Where a drone's wing changes from level to rising, one rib per side (200 a year) must join the skins, end the wing's joiner tube and take load from a motor boom. The section has a 290 mm chord, 9.5% thickness and 2% camber, inside 0.5 mm skins. In mm behind the leading edge: a 3 mm rod lies in the nose; a 20 mm joiner tube at 88 comes from inboard and must go no further; the spar at 104 has two caps 8 x 1.5 and a web 2 thick, slotted from above to half its depth. Boom blocks are bonded to the inboard face from 58 to 100 and from 197 to 217. With the front rotor at full thrust they bring 70 N up at the front and 50 N down at the rear; with the rear rotor, 40 N down at the front and 60 N up at the rear. Two thin hoses pass at about 38, and a servo lead with its plug at about 158.

The rib is a flat outline with notches, so it is laser-cut from 3 mm plywood. Its edge follows the skins with 0.12 mm left for adhesive, and the nose is cut back behind the rod.

There is deliberately no hole at 88 mm: the solid wood is the joiner's stop. Notches 8.2 mm wide take the spar caps, and a 2.2 mm slot from below halves the rib into the web.

Two slots pass the hoses and the lead: 30 x 12 mm ahead of the front block and 46 x 8 mm between the blocks. Both stay clear of the bonded areas. The rear one is kept low because the boom's couple crosses it. At its rear end about 12 mm of wood height remains, so 60 N over 12 x 3 mm gives a mean shear of 1.7 MPa. Bending of the two strips above and below the slot governs: each is about 6 mm high there and takes 30 N over a straight length of 38 mm, so 30 x 19 = 570 N mm on a section modulus of 3 x 6² / 6 = 18 mm³ gives 32 MPa. Birch plywood bears about 45 MPa along its face grain and much less across it, so the ribs must be cut from birch with the face grain along the chord.

The part in CadQuery (millimetres):

```python
"""Kink rib. Blind: it stops the main joiner."""

import math
import cadquery as cq

SKIN = 0.5
PLY, WEB = 3, 2  # plywood of frames and ribs; of webs and the electronics tray
GLUE = 0.12
PLAY = 0.2  # added to the whole width of a notch
FAR = 2000  # beyond everything
CHORD, THICK, CAMBER = 290, 0.095, 0.02  # thickness and camber as shares of the chord
KNOTS = (0, 0.015, 0.08, 0.35, 0.92)  # where the aerofoil's arcs are paired, as shares of the chord
SPAR_U = 104
CAP_W = 8
CAP_T = 1.5
PLUG_U = 156
PLUG_L = 46
NOSE_ROD_D, NOSE_ROD_U = 3, 2.05  # behind the leading edge's seam: how far aft


def patch(xs, ys):
    """A rectangular block between the given limits, as thick as the rib."""
    return (
        cq.Workplane("XY")
        .center(sum(xs) / 2, sum(ys) / 2)
        .rect(abs(xs[1] - xs[0]), abs(ys[1] - ys[0]))
        .extrude(PLY)
    )


def about(middle, size):
    return middle - size / 2, middle + size / 2


def arc_centre(a, m, b):
    """Centre of the circle through three points."""
    w = (b - a) / (m - a)
    return a + (m - a) * (w - abs(w) ** 2) / (2j * w.imag)


def arcs(outline, points):
    """Arcs through ends and middles in turn; one that is all but flat is drawn straight."""
    for k in range(0, len(points) - 2, 2):
        a, m, b = points[k:k + 3]
        if abs(a - arc_centre(a, m, b)) < 50000:
            outline = outline.threePointArc((m.real, m.imag), (b.real, b.imag))
        else:
            outline = outline.lineTo(b.real, b.imag)
    return outline


def aerofoil(side, inset=0):
    """The upper (1) or lower (-1) side of a NACA four-digit section as tangent arcs: ends and middles in turn."""

    def point(s):
        mean = CAMBER * (0.8 * s - s * s) / 0.16 if s < 0.4 else CAMBER * (0.2 + 0.8 * s - s * s) / 0.36
        half = 5 * THICK * (0.2969 * s**0.5 - 0.126 * s - 0.3516 * s**2 + 0.2843 * s**3 - 0.1036 * s**4)
        return complex(CHORD * s, CHORD * (mean + side * half) + side * SKIN * s)

    def unit(v):
        return v / abs(v)

    def phase(v):
        return math.atan2(v.imag, v.real)

    knots = [(point(s), unit(point(s + 1e-4) - point(s - 1e-4)) if s else side * 1j) for s in KNOTS]
    nodes = knots[:1]
    for (a, p), (b, q) in zip(knots, knots[1:]):
        along, spread = ((b - a) * (p + q).conjugate()).real, abs(p - q) ** 2
        arm = (math.sqrt(along**2 + spread * abs(b - a) ** 2) - along) / spread
        nodes += [((a + b + arm * (p - q)) / 2, unit(b - a - arm * (p + q))), (b, q)]
    points = nodes[:1]
    for (a, p), (b, q) in zip(nodes, nodes[1:]):
        points += [((a + b) / 2 - 0.5j * (b - a) * math.tan(phase(q / p) / 4), unit(b - a)), (b, q)]
    return [a - side * 1j * p * inset for a, p in points]


def height(u, side, inset=0):
    """Height of one side at u along the chord."""
    points = aerofoil(side, inset)
    k = 2 * sum(p.real < u for p in points[2:-1:2])
    a, m, b = points[k:k + 3]
    centre = arc_centre(a, m, b)
    rise = math.sqrt(abs(a - centre) ** 2 - (u - centre.real) ** 2)
    return centre.imag + math.copysign(rise, m.imag - centre.imag)


def middle(u):
    return (height(u, 1) + height(u, -1)) / 2


def cap_inner_face(side):
    """Height of a spar cap's inner face."""
    outer = side * min(side * height(u, side, SKIN + GLUE) for u in about(SPAR_U, CAP_W))
    return outer - side * CAP_T


def rib(holes):
    """A rib with notches for the spar, and slots: from, to and height."""
    # The room between the skins, drawn with the chord to the right
    upper, lower = (aerofoil(side, SKIN + GLUE) for side in (1, -1))
    outline = arcs(cq.Workplane("XY").moveTo(upper[0].real, upper[0].imag), upper)
    outline = arcs(outline.lineTo(lower[-1].real, lower[-1].imag), lower[::-1])
    plate = outline.close().extrude(PLY)

    plate = plate.cut(patch((-FAR, NOSE_ROD_U + NOSE_ROD_D / 2 + 2 * GLUE), (-FAR, FAR)))
    for side in (-1, 1):
        plate = plate.cut(patch(about(SPAR_U, CAP_W + PLAY), (cap_inner_face(side) - side * GLUE, side * 100)))
    plate = plate.cut(patch(about(SPAR_U, WEB + PLAY), (-100, middle(SPAR_U) + GLUE)))
    for front, rear, high in holes:
        u = (front + rear) / 2
        plate = plate.cut(cq.Workplane("XY").center(u, middle(u)).slot2D(rear - front, high).extrude(PLY))
    return plate


INNER_RIB_HOLES = [(24, 54, 12), (PLUG_U - PLUG_L / 2, PLUG_U + PLUG_L / 2, 8)]  # the rear one is low: the boom's couple passes it

result = rib(INNER_RIB_HOLES)
```
